Two 8 mm cables leave an aluminium junction cap on a robot's elbow through a notch in its wall. Seal them there.

The wall is 8 mm thick. The notch is 12 mm wide, open at the cap's sealing face and 38 mm deep from it. The cap sits on a flat nitrile gasket, 1 mm thick and squeezed to 0.8 mm, which also runs across the notch's open end. The cables cross the wall squarely on the notch's centreline, 7.2 and 27.2 mm from the sealing face. Each ends in a potted block much larger than the notch, and the cap has to lift off with the cables left where they are. Vibration and handling must not push the seal into the cap or out of it.

A clamp outside takes all pull. Expect dust, some oil and 5 to 40 °C. We build 300 caps a year, with one such notch in each.

The potted blocks rule out threading, so two equal halves, 600 a year, close round the cables and slide into the notch together. Nitrile suits the oil. Lips on both sides of the wall keep the seal in place, and a flat cut sheet can't have them, so the part is moulded.

Each half has a groove 8 mm wide for the wall, between lips about 1.5 mm thick that stand 2.3 mm above its floor. The groove's floor is 6.72 mm from the meeting face, against 6 mm of notch. The halves are squeezed by 11%, which shuts their 8 mm half-round channels on the cables. The length is 38.4 mm, for a light squeeze at the ends.

The mould parts at the meeting face. The outer sides lean 4° so that the half releases, and the ribs that form the channels shut against those sides.

CAD program (CadQuery, mm):

```python
"""Trunk grommet. One of two halves that close round the trunks; their lips hold the junction cap's wall between them"""

import math
import cadquery as cq

GASKET_SET = 0.8
CLAMP_SPAN = 20
TRUNK = 8
SLIT = 0.4
CAP_FAR_WALL = 8
CAP_NOTCH = (12, 38)
CAP_GROMMET_SQUEEZE = 1.12
CAP_TRUNK_OVER, CAP_GROMMET_LIP, CAP_GROMMET_DRAFT = 18, 2, 4
CAP_TRUNKS = (CAP_TRUNK_OVER - CLAMP_SPAN / 2, CAP_TRUNK_OVER + CLAMP_SPAN / 2)  # heights over the face under the cap's gasket; the cap's sealing face is GASKET_SET above it


def lean(length, angle):
    return length * math.tan(math.radians(angle))


def trunk_grommet_body():
    (wide, high), wall, lip = CAP_NOTCH, CAP_FAR_WALL / 2, CAP_GROMMET_LIP
    top = wide / 2 + lip + 1
    half = [(wall + lip, 0), (wall + lip - lean(top, CAP_GROMMET_DRAFT), top), (wall, top), (wall, wide * CAP_GROMMET_SQUEEZE / 2)]
    return (
        cq.Workplane("YZ")
        .polyline(half + [(-y, z) for y, z in half[::-1]])
        .close()
        .extrude(high + SLIT)
        .edges("|X and >Z")
        .fillet(0.5)
    )


trunks = (
    cq.Workplane("XZ")
    .pushPoints([(over - GASKET_SET, 0) for over in CAP_TRUNKS])
    .circle(TRUNK / 2)
    .extrude(CAP_FAR_WALL, both=True)
)
grommet = trunk_grommet_body().cut(trunks)

result = grommet
```
